This piece holds an ultrasonic sensor above the deck of a small robot car, looking forward. We need 3,000 a year. Heights are from the deck's top, sideways sizes from the centre line.

- Sensor: a 45 x 20 board behind the piece, its axis 32 high. Two cans 16 across and 26 apart look forward through it. Four M1.6 holes lie at 41 x 17.
- On the board's front face, solder joints lie 8.5 above the axis, within 4.2 of the centre. A crystal 10.4 x 3.8 and 3.3 high lies 7.5 below it.
- Deck: 3 thick, with two slots 3.1 wide that take 9 mm tabs at ±10.5, and a 3.4 hole at the centre for an M3 screw from below. Acrylic sheet varies in thickness, so the slots are cut to the sheet as measured, plus 0.1.
- Load: 20 N rearward on the sensor's axis.
- Pupils fit it with a screwdriver.

Everything this piece does lies in one plane, so I cut it by laser from 3 mm acrylic. Two tabs drop through the deck, and an M3 x 10 screw pulls on a nut held in a T-shaped slot. A screwdriver is then enough.

The shove makes 20 × 32 = 640 N·mm at the deck. Just above the nut's seat 22.9 mm of width is left, and bending there is about 16 MPa. The nut's ledges are worse off, since the screw lies only 1.5 mm from the sheet's rear face. They end in R0.8 to ease the root. I still expect about 72 MPa there, roughly what acrylic bears, so this joint must be tested.

The foot is 30 wide and flares to 50 to hold the sensor's four screws. The can holes are 16.5, and two oblong holes clear the solder joints and the crystal.

The model, in FreeCAD:

```python
"""Upright. Lies flat, with y = 0 on the edge that stands on the deck."""

import math

import FreeCAD as App
import Part
from FreeCAD import Vector

ACRYLIC_T = 3
LASER_HOLE = 2.2
UPRIGHT_W = 50
UPRIGHT_H = 45
UPRIGHT_FOOT_W = 30
UPRIGHT_FOOT_H = 11.5
UPRIGHT_FLARE_H = 24
UPRIGHT_CHAMFER = 4
TAB_W = 9
NUT_SLOT, NUT_SEAT_H, SCREW_SLOT = (5.7, 3), 3.2, (3.2, 8)
NUT_AF, LEDGE_R, RELIEF_R = 5.5, 0.8, 0.5  # the ledges under the ISO 4032 M3 nut and the T-slot's corners end in radii
CAN_HOLE_D, OBLONG, OBLONG_RISE = 16.5, (11.6, 4.6), 7.5
TAB_X = (UPRIGHT_FOOT_W - TAB_W) / 2
SONAR_RISE = 32
SONAR_HOLES = (41, 17)
SONAR_CANS = 26


def rounded_outline(corners):
    """A closed outline through corners (x, y, radius), as a face."""
    points = [Vector(x, y, 0) for x, y, radius in corners]
    arcs, starts, ends = [], [], []
    for i, (x, y, radius) in enumerate(corners):
        corner = points[i]
        if not radius:
            arcs.append(None)
            starts.append(corner)
            ends.append(corner)
            continue
        back = (points[i - 1] - corner).normalize()
        ahead = (points[(i + 1) % len(points)] - corner).normalize()
        half_angle = back.getAngle(ahead) / 2
        setback = radius / math.tan(half_angle)
        start, end = corner + back * setback, corner + ahead * setback
        middle = corner + (back + ahead).normalize() * (radius / math.sin(half_angle) - radius)
        arcs.append(Part.Arc(start, middle, end).toShape())
        starts.append(start)
        ends.append(end)
    edges = []
    for i, arc in enumerate(arcs):
        if arc:
            edges.append(arc)
        edges.append(Part.LineSegment(ends[i], starts[(i + 1) % len(starts)]).toShape())
    return Part.Face(Part.Wire(edges))


def mirrored(half):
    return half + [(-x, y, radius) for x, y, radius in reversed(half)]


def rounded_rectangle(width, height, radius, y):
    """A rectangle centred on x = 0, with its low side at y."""
    return rounded_outline(mirrored([(width / 2, y, radius), (width / 2, y + height, radius)]))


def slot(width, height, y):
    """A slot with round ends, centred on (0, y)."""
    r = height / 2
    x = width / 2 - r
    return Part.Face(Part.Wire([
        Part.LineSegment(Vector(-x, y - r, 0), Vector(x, y - r, 0)).toShape(),
        Part.Arc(Vector(x, y - r, 0), Vector(x + r, y, 0), Vector(x, y + r, 0)).toShape(),
        Part.LineSegment(Vector(x, y + r, 0), Vector(-x, y + r, 0)).toShape(),
        Part.Arc(Vector(-x, y + r, 0), Vector(-x - r, y, 0), Vector(-x, y - r, 0)).toShape()]))


outline = rounded_outline(mirrored([
    (TAB_X - TAB_W / 2, 0, 0), (TAB_X - TAB_W / 2, -ACRYLIC_T, 0.5), (UPRIGHT_FOOT_W / 2, -ACRYLIC_T, 0.5), (UPRIGHT_FOOT_W / 2, UPRIGHT_FOOT_H, 1),
    (UPRIGHT_W / 2, UPRIGHT_FLARE_H, 1), (UPRIGHT_W / 2, UPRIGHT_H - UPRIGHT_CHAMFER, 1), (UPRIGHT_W / 2 - UPRIGHT_CHAMFER, UPRIGHT_H, 1)]))
thickness = Vector(0, 0, ACRYLIC_T)
upright = outline.extrude(thickness)

openings = [
    rounded_rectangle(SCREW_SLOT[0], 2 * SCREW_SLOT[1], RELIEF_R, -SCREW_SLOT[1]),
    rounded_rectangle(*NUT_SLOT, RELIEF_R, NUT_SEAT_H),
    slot(NUT_AF + 2 * LEDGE_R, 2 * LEDGE_R, NUT_SEAT_H + LEDGE_R),
]
for side in (-1, 1):  # room for the header's joints and the crystal
    openings.append(slot(*OBLONG, SONAR_RISE + side * OBLONG_RISE))
cutters = [opening.extrude(thickness) for opening in openings]

for side in (-1, 1):
    cutters.append(Part.makeCylinder(CAN_HOLE_D / 2, ACRYLIC_T, Vector(side * SONAR_CANS / 2, SONAR_RISE, 0)))
    for end in (-1, 1):
        cutters.append(Part.makeCylinder(
            LASER_HOLE / 2, ACRYLIC_T,
            Vector(side * SONAR_HOLES[0] / 2, SONAR_RISE + end * SONAR_HOLES[1] / 2, 0)))

cutter = cutters[0].multiFuse(cutters[1:]).removeSplitter()
result = upright.cut(cutter).removeSplitter()
Part.show(result)
```
